- Turns the push and pull of a rod into the swing of a toy robot's right arm: 20 degrees each way.
- Datum: shoulder axis at the gearbox's outer wall; distances run outward from there.
- Gearbox: a stub of 4.4 mm diameter, 2.25 mm long, takes a 2.3 x 6 screw with a 5.6 mm head. This must hold the lever until the torso closes round it.
- Rod: comes up from below, in front of the axis. Eye bore 3.85 mm, thickness 2.4 mm, from 1.5 to 3.9 mm out. It moves 2.75 mm up and down from its middle.
- Arm: a 6 mm square, standing on a corner, from 4.5 mm out. Three corners are cut at 3.8 mm from the axis and the upper one at 3 mm. It is pushed in last and must stay.
- Torso: ABS half bearings of 11.25 mm bore, 7.1 to 8.3 mm out.
- Worst load: 0.34 N m on the arm. Greased; 200,000 a year.

The swing fixes the lever's length: 2.75 / sin 20 = 8 mm from axis to rod pin.

Greased acetal runs on the ABS torso with little wear, and one injection moulding can include pin, hub and socket. If the whole twist reached the rod, the pin would carry 340 / 8 = 43 N. At 1.5 mm from the lever's face that is about 14 MPa in a 3.6 mm pin.

- The hub is 11 mm and turns in the torso's half bearings.
- Its square socket is 0.08 mm under the arm's square, so the arm presses in, and the cut corner allows one position.
- A nave of 8.6 mm reaches back to the gearbox. Its 4.8 mm hole is loose on the stub, and the screw head stands 0.25 mm clear of its seat in the lever. The stub therefore only holds the lever during assembly and does not fight the real bearing later.
- The screw head sinks into the nave, under the socket.

The model, in build123d:

```python
"""Right arm lever. The origin is on the shoulder axis at the inner face of the lever's plate, 4.2 mm out from the gearbox's wall.
At mid-swing z runs outward, x backward and y down."""

import math
from build123d import *

FRONT = OUTER = LEFT = 1
REAR = INNER = RIGHT = -1
DRAFT = 0.6
FORK_R = 9.2
AXLE_SQUARE = 6
AXLE_CORNER = 3.8
AXLE_KEY = 3
HUB_D = 11
HUB_L = 6.4
LEVER_STUB_D, LEVER_STUB_L, LEVER_NAVE_D, LEVER_SCREW_HEAD_D = 4.4, 2.25, 8.6, 5.6  # what keeps an arm lever on the gearbox
RUN = 0.25
BOX_HALF = 22
ROD_X = 23.5
ROD_T = 2.4
LEVER_R = 8
LEVER_PIN_D = 3.6
FINGER_R = 6.9
FINGER_D = 3.4
FINGER_ROOT_W, FINGER_FOOT = 7.4, (8.4, 7.2, 1.8)
LEVER_X = ROD_X + ROD_T + 0.3


def sin(degrees):
    return math.sin(math.radians(degrees))


def cos(degrees):
    return math.cos(math.radians(degrees))


def polar(centre, r, degrees):
    return (centre[0] + r * cos(degrees), centre[1] + r * sin(degrees))


def lean(length):
    """What the draft takes off a face of that length."""
    return abs(length) * math.tan(math.radians(DRAFT))


def figure(runs, r=0):
    """A closed outline. A run of three points is an arc, any other is straight; r rounds the corners."""
    edges, last = [], runs[-1][-1]
    for run in runs:
        if math.dist(last, run[0]) > 1e-6:
            edges.append(Edge.make_line(last, run[0]))
        edges += [Edge.make_three_point_arc(*run)] if len(run) == 3 else [Edge.make_line(a, b) for a, b in zip(run, run[1:])]
        last = run[-1]
    face = Face(Wire(edges))
    face = face if face.normal_at().Z > 0 else Face(Wire([e.reversed() for e in edges[::-1]]))
    return face.fillet_2d(r, face.vertices()) if r else face


def polygon(points, r=0):
    return figure([[p] for p in points], r)


def oblong(u0, u1, v0, v1, r=0):
    return polygon([(u0, v0), (u1, v0), (u1, v1), (u0, v1)], r)


def around(at, w, h, r=0):
    return oblong(at[0] - w / 2, at[0] + w / 2, at[1] - h / 2, at[1] + h / 2, r)


def oval(at, w, h, degrees=0):
    return Face(Wire.make_ellipse(w / 2, h / 2)).rotate(Axis.Z, degrees).translate((*at, 0))


def stroke(points, width, arc=False):
    """A line of that width with round ends, along an arc or straight from point to point."""
    path = Wire([Edge.make_three_point_arc(*points)]) if arc else Wire.make_polygon(points, close=False)
    face = Face(path.offset_2d(width / 2))
    return face if face.normal_at().Z > 0 else -face


def grown(face, by):
    """The same outline of lines and arcs, that much larger all round."""
    edges = face.outer_wire().order_edges()
    marks = [tuple(e @ t) for e in edges for t in (0, 0.5)]
    way = by * math.copysign(1, sum(a[0] * b[1] - a[1] * b[0] for a, b in zip(marks, marks[1:] + marks[:1])))
    out = lambda edge, t: (edge % t).cross(Vector(0, 0, 1))
    corners = [e @ 0 + (out(before, 1) + out(e, 0)) * (way / (1 + out(before, 1).dot(out(e, 0)))) for before, e in zip([edges[-1], *edges], edges)]
    runs = [[a, b] if e.geom_type == GeomType.LINE else [a, e @ 0.5 + out(e, 0.5) * way, b] for e, a, b in zip(edges, corners, corners[1:] + corners[:1])]
    return figure([[(p.X, p.Y) for p in run] for run in runs])


def prism(face, plane, w0, w1):
    return Solid.extrude(plane.offset(w0) * face, plane.z_dir * (w1 - w0))


def drafted(face, plane, w0, w1, way=1):
    """The outline at depth w0, drawn to w1; way 1 widens it by the draft, -1 narrows it."""
    near = grown(face, 0).outer_wire()
    far = grown(face, way * lean(w1 - w0)).outer_wire()
    return Solid.make_loft([plane.offset(w0) * near, plane.offset(w1) * far], ruled=True)


def post(at, plane, w0, w1, d, way=1):
    """A round post of diameter d at depth w0; way as for drafted, or 0 for a plain cylinder."""
    base = Plane(plane.from_local_coords((*at, w0)), plane.x_dir, plane.z_dir * (w1 - w0))
    if way == 0:
        return Solid.make_cylinder(d / 2, abs(w1 - w0), base)
    return Solid.make_cone(d / 2, d / 2 + way * lean(w1 - w0), abs(w1 - w0), base)


def funnel(at, plane, w0, w1, d0, d1):
    return Solid.make_cone(d0 / 2, d1 / 2, abs(w1 - w0), Plane(plane.from_local_coords((*at, w0)), plane.x_dir, plane.z_dir * (w1 - w0)))


def keyed_square(at, way=1, less=0.0):
    """The end of an arm's axle: a square on its corner. One corner is cut back further, so that the arm goes into its lever one way only."""
    square = polygon([polar(at, (AXLE_SQUARE - less) / 2 / cos(45), 90 * k) for k in range(4)])
    return (square & oblong(at[0] - AXLE_CORNER, at[0] + AXLE_CORNER, at[1] - way * AXLE_CORNER, at[1] + way * AXLE_KEY)).face()


side = RIGHT

pin, top, (wide, high, thick) = (-LEVER_R, 0), (0, FINGER_R), FINGER_FOOT
foot, fork = around((0, FINGER_R + FINGER_D / 2 + 0.1 - high / 2), wide, high, 3), FORK_R + 2.8 - LEVER_X
nave, floor = BOX_HALF + 0.2 - LEVER_X, BOX_HALF + LEVER_STUB_L - RUN - LEVER_X
with BuildPart() as lever:
    with BuildSketch():
        Circle(HUB_D / 2 + 0.6)
        add(stroke([(0, 0), (-LEVER_R / 2, 0), pin], LEVER_PIN_D + 2.4))
        if side == LEFT:
            add(foot)
    extrude(amount=2)
    add([post((0, 0), Plane.XY, 2, HUB_L, HUB_D, -1), post((0, 0), Plane.XY, 0, nave, LEVER_NAVE_D, -1)])
    add([post(pin, Plane.XY, 0, -ROD_T - 0.2, LEVER_PIN_D, 0), funnel(pin, Plane.XY, -ROD_T - 0.2, -ROD_T - 0.5, LEVER_PIN_D, LEVER_PIN_D - 0.6)])
    if side == LEFT:
        add(drafted(foot, Plane.XY, 0, -thick, -1))
        add(Solid.make_loft([Pos(0, 0, z) * oval(top, w, h).outer_wire() for z, w, h in ((-thick, FINGER_ROOT_W, FINGER_D - 0.1), (fork, FINGER_D, FINGER_D - 0.3))], ruled=True))
        add(Solid.make_loft([Pos(0, 0, z) * oval(top, FINGER_D - less, FINGER_D - 0.3 - less).outer_wire() for z, less in ((fork, 0), (fork - 5, 0.1))], ruled=True))
    add(prism(keyed_square((0, 0), side, 0.08), Plane.XY, 0.25, HUB_L), mode=Mode.SUBTRACT)
    add([post((0, 0), Plane.XY, floor, 1, LEVER_SCREW_HEAD_D + 0.25, 0), post((0, 0), Plane.XY, nave, floor, LEVER_STUB_D + 0.4, 0)], mode=Mode.SUBTRACT)

result = lever.part
```
